Under a drone's frame, a light shell keeps out spray; it screws up with M3 into beams at z 262.2, at (±60, ±80) mm from the centre (y forward, z from the ground), above a cargo box that reaches z 250. Through it pass the tops of the landing legs (x ±98 to ±164, y ±70 to ±90, ending at z 262.2), cargo hooks (x ±132, y ±94, swinging out to x ±169 below z 272 when they open), a 48 x 16 mm rangefinder at (0, −210), an optical switch's beam at (0, 194), and the nose's feet (x ±20 to ±39, ahead of y 191). It carries antennas with 6.35 mm studs at (±222, 0) and (±203, −142) and a camera at (−181, −112), leaves service screws at (±20, −166), (±28, 171), (−15, 118), (35, 118) and (±43, −209) within reach, and encloses the lower half of six arm roots at z 339, with their mouths at (±258, 0), (±129, 223) and (±199, −192). A top cover, 326 mm wide inside at the tail, drops over its edge. Yearly need: 100.

This is a broad, shallow tray that carries only small fittings. I vacuum-form it from ASA, then trim and drill it. The formed wall is about 1.2 mm thick; the sheet stretches to about 1.6 times its area, so it starts at 2 mm. One form is enough for 100 a year, and 3 degrees of draft frees the flanks.

The floor lies at z 261, so its inside rests on the beams and 11 mm remain over the cargo box. The edge is trimmed at z 340 and is 324 mm wide at the tail, which leaves about 1 mm all round for the top cover.

Each leg shares a window with its hook, 36 mm wide with 5 mm corners, and cut up into the flank so that the open hook passes under the skin. These four windows also drain the hull. The rangefinder's window leaves 0.5 mm all round.

The antennas and the camera hang on formed posts with flat ends, because the skin there is curved and a seal needs a flat seat. Eight 7 mm holes let a screwdriver reach the service screws with the shell in place.

The part in FreeCAD (millimetres):

```python
"""Belly."""

import math
import FreeCAD as App
import Part
from FreeCAD import Vector


def sin(a):
    return math.sin(math.radians(a))


def cos(a):
    return math.cos(math.radians(a))


def tan(a):
    return math.tan(math.radians(a))


MOTOR_R = 625
ARM_L, DIHEDRAL, ROOT_Z = 368, 3, 339
TAIL_SWEEP = 12  # the tail arms swing out to clear the battery bays
HEADINGS = [0, 60, 120, 180, 240 + TAIL_SWEEP, 300 - TAIL_SWEEP]
REACH = ARM_L * cos(DIHEDRAL)
BELLY_Z, SHELL_T = 261, 1.2
BEAM_SHELL_X = 60
M3_CLEAR = 3.4
COLLAR_X1 = -26
SEAM_Z, SHELL_DRAFT, SKIRT = 338, 3, 5
LAP = 4  # the canopy laps over the belly, and sheds the rain
SHELL_Y0 = -224
SHELL_Y1 = 205
TAIL_ROW, NOSE_ROW = (SHELL_Y0, 162, 8), (SHELL_Y1, 70, 20)
HULL_STEPS = 15
HULL_STEP = (SHELL_Y1 - SHELL_Y0) / HULL_STEPS
HULL_ROWS = [(SHELL_Y0 - HULL_STEP, 162, 8), TAIL_ROW, (-180, 162, 13), (-125, 162, 18), (65, 162, 18),
             (100, 158, 18), (150, 122, 19), NOSE_ROW, (SHELL_Y1 + HULL_STEP, 44, 20)]
STUB_ROWS = [(-135, -62, 62, 46, 2.3), (-95, -43, 43, 39, 2.2), (-65, -34, 34, 33, 2.1), (-35, -30.6, 30.6, 30.6, 2), (-14, -30.3, 30.3, 30.3, 2)]
SHOULDER_ROWS = [(-150, -75, -6, 52, 2.2), (-120, -95, 20, 66, 2.2), (-85, -115, 36, 72, 2.3), (-45, -120, 36, 71, 2.2), (-12, -120, 34, 67, 2.1)]
SHOULDER_FACE, SHOULDER_R, STUB_END, NOTCH_D, NOTCH_LIP = -4.2, 6, COLLAR_X1 - 0.5, 56, 0.7
LIP_END = SHOULDER_FACE + NOTCH_LIP
POST_FLANK, POST_R = 6, 3
WHIPS = [(222, 0, 301), (-222, 0, 301), (203, -142, 286), (-203, -142, 286)]
WHIP_HOLE = 6.5
LANDING_EYE, LEAD_HOLE = (-181, -112, 271.5), 6
LEG_WINDOWS, WINDOW_R = [(94, 156.5, 66, 102), (94, 158.5, -102, -66)], 5  # each for a leg and a hook, and the hull's drain
RANGER_Y = -210
RANGER_L = 48
RANGER_W = 16
BOX_EYE = (0, 194)
BOX_EYE_D = 10
DRIVER_HOLE = 7  # in the belly, under the screws of what is changed in service
TAIL_LUGS = [(x, -209) for x in (-43, 43)]
NOSE_LUGS = [(x, 196) for x in (-25, 25)]
LUG_W = 9
BOX_STOP_X = 34
LEG_Y = 80
HOOK_Y = 94
STAND_Y = HOOK_Y + 21
STAND_T = 6.35
STAND_TAPS = (-15, 35)
MODEM_Y, MODEM_TAPS, COMPUTER_Y, COMPUTER_TAPS = -166, 40, 171, 56
BOTH = (1, -1)
ROOTS = [App.Placement(Vector(MOTOR_R * cos(60 * k) - REACH * cos(h), MOTOR_R * sin(60 * k) - REACH * sin(h), 0),
                       App.Rotation(Vector(0, 0, 1), h)).toMatrix() for k, h in enumerate(HEADINGS)]
BELLY_SCREWS = [(s * BEAM_SHELL_X, t * LEG_Y) for t in BOTH for s in BOTH]
STAND_SCREWS = [(x, STAND_Y + STAND_T / 2) for x in STAND_TAPS]
DECK_SCREWS = [(s * pitch / 2, y) for pitch, y in ((MODEM_TAPS, MODEM_Y), (COMPUTER_TAPS, COMPUTER_Y)) for s in BOTH]


def span(w, h, x=0, y=0):
    return (x - w / 2, x + w / 2, y - h / 2, y + h / 2)


def both_sides(spans):
    return [(min(s * x0, s * x1), max(s * x0, s * x1), y0, y1) for x0, x1, y0, y1 in spans for s in BOTH]


def row_at(rows, x):
    """The row at x on curves that pass through the given ones without overshoot, and its slopes."""
    rates = [[(v - u) / (b[0] - a[0]) for u, v in zip(a, b)] for a, b in zip(rows, rows[1:])]
    slopes = [rates[0], *([2 * p * q / (p + q) if p * q > 0 else 0 for p, q in zip(a, b)] for a, b in zip(rates, rates[1:])), rates[-1]]
    k = max(k for k in range(len(rows) - 1) if rows[k][0] <= x)
    h = rows[k + 1][0] - rows[k][0]
    t, ends = (x - rows[k][0]) / h, list(zip(rows[k], rows[k + 1], slopes[k], slopes[k + 1]))
    return ([(1 + 2 * t) * (1 - t) ** 2 * a + t * (1 - t) ** 2 * h * p + t * t * (3 - 2 * t) * b + t * t * (t - 1) * h * q for a, b, p, q in ends],
            [6 * t * (1 - t) * (b - a) / h + (1 - t) * (1 - 3 * t) * p + t * (3 * t - 2) * q for a, b, p, q in ends])


def even(rows, count):
    return [row_at(rows, rows[0][0] + (rows[-1][0] - rows[0][0]) * i / (count - 1)) for i in range(count)]


def closed(edges):
    start = edges[0].valueAt(edges[0].FirstParameter)
    end = edges[-1].valueAt(edges[-1].LastParameter)
    return Part.Wire([*edges, Part.makeLine(end, start)])


def bezier(points):
    curve = Part.BezierCurve()
    curve.setPoles(points)
    return curve.toShape()


def spline(points, start, end):
    """A smooth cubic through points at even parameter steps, with the given slopes at its ends."""
    last = len(points) - 1
    ratios, rests = [0], [start]
    for k in range(1, last):
        ratio = 1 / (4 - ratios[-1])
        rests.append(((points[k + 1] - points[k - 1]) * 3 - rests[-1]) * ratio)
        ratios.append(ratio)
    slopes = [end]
    for ratio, rest in zip(ratios[::-1], rests[::-1]):
        slopes = [rest - slopes[0] * ratio, *slopes]
    poles = [points[0], points[0] + start * (1 / 3)]
    for k in range(1, last):
        poles.append(points[k] * 2 - points[k + 1] + (slopes[k] * 2 + slopes[k + 1]) * (1 / 3))
    poles += [points[-1] - end * (1 / 3), points[-1]]
    curve = Part.BSplineCurve()
    curve.buildFromPolesMultsKnots(poles, [4] + [1] * (last - 1) + [4], [float(k) for k in range(last + 1)], False, 3)
    return curve.toShape()


def loft(wires):
    return Part.makeLoft(wires, True, False, False, 8)


def hull_section(row, wall, slope):
    """The hull's section under the seam: drafted flanks, round corners and a flat bottom."""
    y, half, r_low = row
    half -= wall * math.hypot(1, slope[1])
    high, r = SEAM_Z - BELLY_Z - wall, r_low - wall
    lean = tan(SHELL_DRAFT)
    corner = Vector(half - lean * high, high, 0)
    down, over = Vector(lean, -1, 0).normalize() * r, Vector(-r, 0, 0)
    right = [Vector(half + lean * SKIRT, -SKIRT, 0), corner + down, corner + down * 0.45, corner + over * 0.45, corner + over,
             Vector((corner.x + over.x) / 3, high, 0)]
    p = [Vector(v.x, y, SEAM_Z - v.y) for v in right] + [Vector(-v.x, y, SEAM_Z - v.y) for v in right[::-1]]
    return closed([Part.makeLine(p[0], p[1]), bezier(p[1:5]), bezier(p[4:8]), bezier(p[7:11]), Part.makeLine(p[10], p[11])])


def oval(x, y0, y1, high, n, lean=0):
    """Half a superellipse across a stub or a shoulder; the shoulder's leans back by the draft."""
    points = []
    for a in range(0, 181, 15):
        r = (abs(cos(a)) ** n + abs(sin(a)) ** n) ** (-1 / n)
        z = (high + SKIRT) * r * sin(a) - SKIRT
        points.append(Vector(x - lean * z, (y0 + y1) / 2 + (y1 - y0) / 2 * r * cos(a), SEAM_Z - z))
    up = Vector(-lean, 0, -1) * ((high + SKIRT) * math.pi / 12)
    return closed([spline(points, up, up * -1)])


def oval_rows(rows, count, wall):
    return [(r[0], r[1] + wall * math.hypot(1, s[1]), r[2] - wall * math.hypot(1, s[2]), r[3] - wall * math.hypot(1, s[3]), r[4])
            for r, s in even(rows, count)]


def shoulder(wall):
    rows = oval_rows(SHOULDER_ROWS, 14, wall)
    (_, y0, y1, high, n), r = rows[-1], SHOULDER_R - wall
    for a in (0, 22.5, 45, 67.5, 85):
        inset = r * (1 - cos(a))
        rows.append((SHOULDER_FACE - SHOULDER_R + r * sin(a), y0 + inset, y1 - inset, high - inset, n))
    return loft([oval(*row, tan(SHELL_DRAFT)) for row in rows]).transformed(ROOTS[5])


def arm_lip(wall):
    """A boss on the shoulder's face; with its end cut off, it is the tail arm's notch"""
    r, end, foot = NOTCH_D / 2 + SHELL_T - wall, LIP_END + 5 - wall, ROOT_Z - SEAM_Z - SKIRT
    flank = r - foot * tan(SHELL_DRAFT)
    a, b, top, c, d = [Vector(end - h * tan(SHELL_DRAFT), y, ROOT_Z - h) for y, h in ((flank, foot), (r, 0), (0, r), (-r, 0), (-flank, foot))]
    arch = closed([Part.makeLine(a, b), Part.Arc(b, top, c).toShape(), Part.makeLine(c, d)])
    return Part.Face(arch).extrude(Vector(SHOULDER_FACE - SHOULDER_R - end, 0, 0)).transformed(ROOTS[5])


def post(spot, r, wall):
    """A round-edged seat that hangs from the belly."""
    x, y, z = spot
    deep = SEAM_Z - 10 - z
    r -= wall * tan(45 - POST_FLANK / 2)
    cone = Part.makeCone(r, r + deep * tan(POST_FLANK), deep, Vector(x, y, z + wall))
    rim = min(cone.Edges, key=lambda e: e.CenterOfMass.z)
    return cone.makeFillet(POST_R - wall, [rim])


def hull_form(wall):
    """The solid belly, or with a wall the room inside it."""
    body = loft([hull_section(row, wall, slope) for row, slope in even(HULL_ROWS, HULL_STEPS + 3)])
    stub = loft([oval(*row) for row in oval_rows(STUB_ROWS, 10, wall)])
    right = shoulder(wall).fuse(arm_lip(wall))
    limbs = [*(stub.transformed(root) for root in ROOTS[:4]), right, right.mirror(Vector(0, 0, 0), Vector(1, 0, 0))]
    return body.fuse([*limbs, post(LANDING_EYE, 14.5, wall), *(post(spot, 9, wall) for spot in WHIPS)])


def shell_trim():
    """What is cut from a formed shell: its skirt, the two ends, and the ends of the stubs and of the tail arms' lips."""
    skirt = Part.makeBox(600, 600, 20, Vector(-300, -300, SEAM_Z + LAP / 2))
    tail = Part.makeBox(400, 40, 200, Vector(-200, SHELL_Y0 - 40, SEAM_Z - 100))
    nose = Part.makeBox(154, 40, 200, Vector(-77, SHELL_Y1, SEAM_Z - 100))
    stub_end = Part.makeBox(20, 72, 80, Vector(STUB_END, -36, SEAM_Z - 40))
    lip = Part.makeBox(6, NOTCH_D + 4, 80, Vector(LIP_END, -(NOTCH_D + 4) / 2, SEAM_Z - 40))
    return skirt.fuse([tail, nose, *(stub_end.transformed(root) for root in ROOTS[:4]), *(lip.transformed(root) for root in ROOTS[4:])])


def oblongs(spans, r):
    """Upright blocks (x0, x1, y0, y1) through the belly, with corners of radius r."""
    blocks = []
    for x0, x1, y0, y1 in spans:
        box = Part.makeBox(x1 - x0, y1 - y0, 22, Vector(x0, y0, BELLY_Z - 1))
        blocks.append(box.makeFillet(r, [e for e in box.Edges if e.BoundBox.ZLength > 21]))
    return blocks


def belly_windows():
    return [*oblongs(both_sides(LEG_WINDOWS), WINDOW_R),
            *oblongs([span(RANGER_L + 1, RANGER_W + 1, 0, RANGER_Y)], RANGER_W / 2),
            *oblongs(both_sides([(NOSE_LUGS[1][0] - 5, BOX_STOP_X + LUG_W / 2 + 1, NOSE_LUGS[1][1] - 5, SHELL_Y1 + 6)]), 4)]


BELLY_HOLES = [(LANDING_EYE, LEAD_HOLE), ((*BOX_EYE, BELLY_Z), BOX_EYE_D), *((spot, WHIP_HOLE) for spot in WHIPS), *(((x, y, BELLY_Z), M3_CLEAR) for x, y in BELLY_SCREWS),
               *(((x, y, BELLY_Z), DRIVER_HOLE) for x, y in DECK_SCREWS + STAND_SCREWS + TAIL_LUGS)]

holes = [Part.makeCylinder(d / 2, 6, Vector(x, y, z - 3)) for (x, y, z), d in BELLY_HOLES]
windows = belly_windows()
skin = hull_form(0).cut([hull_form(SHELL_T), shell_trim(), *windows, *holes])

result = skin.removeSplitter()
Part.show(result)
```
